- End plate of a robot's balancer. Two gas springs push against its inner face, and a pull rod slides through it.
- Datum: the rod's axis on the inner face; x across, y along the row of springs.
- Springs: 75 mm across, at y ±54, 15 kN each. Each has two M8 threads 20 mm to either side of its centre in x, and a charging valve with a 12 mm shank through its centre. The valve's head must stay outside, 27 mm from the datum.
- Rod: 30 mm, in a bush 34 mm outside and 25 mm long.
- Housing: a rounded end face 126 × 212 mm, with M8 threads at x ±54.5, y ±22 and ±62. The springs push the plate off it.
- Both springs must stay parallel to the rod.
- 300 a year; outdoor-grade paint isn't needed.

One plate locates the bush and both springs, so their alignment depends on one flat face and a single set-up. It is milled from a sawn block of 6061-T6.

The thickness is 25: the length of the bush, and 2 mm less than the valve's shank, so the valve's head stays free outside. The outline, 130 × 212 with corners of 32, follows the housing's end and stands out 2 mm beyond it at each long side.

The springs push with 30 kN between two rows of screws 109 apart. Taken as a load in the middle, that is 30,000 × 109 / 4 = 820 N m. Across the centre line the bush and the valve holes leave 150 mm of width, so the section is 150 × 25² / 6 = 15,600 mm³ and the stress 52 MPa, far below this alloy's yield. Each of the eight housing screws takes 3.75 kN.

The valve holes are 14, for 1 mm of play all round. All screw holes are plain 9 mm clearance holes.

The model, in FreeCAD:

```python
"""Spring plate."""

import FreeCAD as App
import Part
from FreeCAD import Vector


def around(points, centres):
    return [(c[0] + p[0], c[1] + p[1]) for c in centres for p in points]


def corners(w, h, about=(0, 0)):
    return [(about[0] + a * w / 2, about[1] + b * h / 2) for a, b in ((-1, -1), (1, -1), (1, 1), (-1, 1))]


LEAD_IN = 0.8
CLEAR = {3: 3.4, 4: 4.5, 5: 5.5, 6: 6.6, 8: 9, 10: 11, 12: 13.5, 16: 17.5, 20: 22, 24: 26}
BALANCER_NOSE = 106
BALANCER_SIDE = 65
BALANCER_WALL = 25
SPRINGS = [(0, -54), (0, 54)]
SPRING_SCREWS = [(-20, 0), (20, 0)]
PULL_ROD_D = 30
SPRING_PLATE_SCREWS = corners(109, 44) + corners(109, 124)


def drill(d, at):
    """A cutter that goes right through the plate."""
    return Part.makeCylinder(d / 2, BALANCER_WALL + 2, Vector(at[0], at[1], -1))


# one milled plate keeps both springs parallel to the rod's bush
plate = Part.makeBox(2 * BALANCER_SIDE, 2 * BALANCER_NOSE, BALANCER_WALL, Vector(-BALANCER_SIDE, -BALANCER_NOSE, 0))
plate = plate.makeFillet(32, [e for e in plate.Edges if e.BoundBox.ZLength > BALANCER_WALL / 2])

# a bore to H7, with a lead-in
seat_d = PULL_ROD_D + 4
cuts = [
    drill(seat_d, (0, 0)),
    Part.makeCone(seat_d / 2, seat_d / 2 + LEAD_IN, LEAD_IN, Vector(0, 0, BALANCER_WALL - LEAD_IN)),
]
cuts += [drill(14, p) for p in SPRINGS]
cuts += [drill(CLEAR[8], p) for p in around(SPRING_SCREWS, SPRINGS) + SPRING_PLATE_SCREWS]

result = plate.cut(cuts).removeSplitter()
Part.show(result)
```
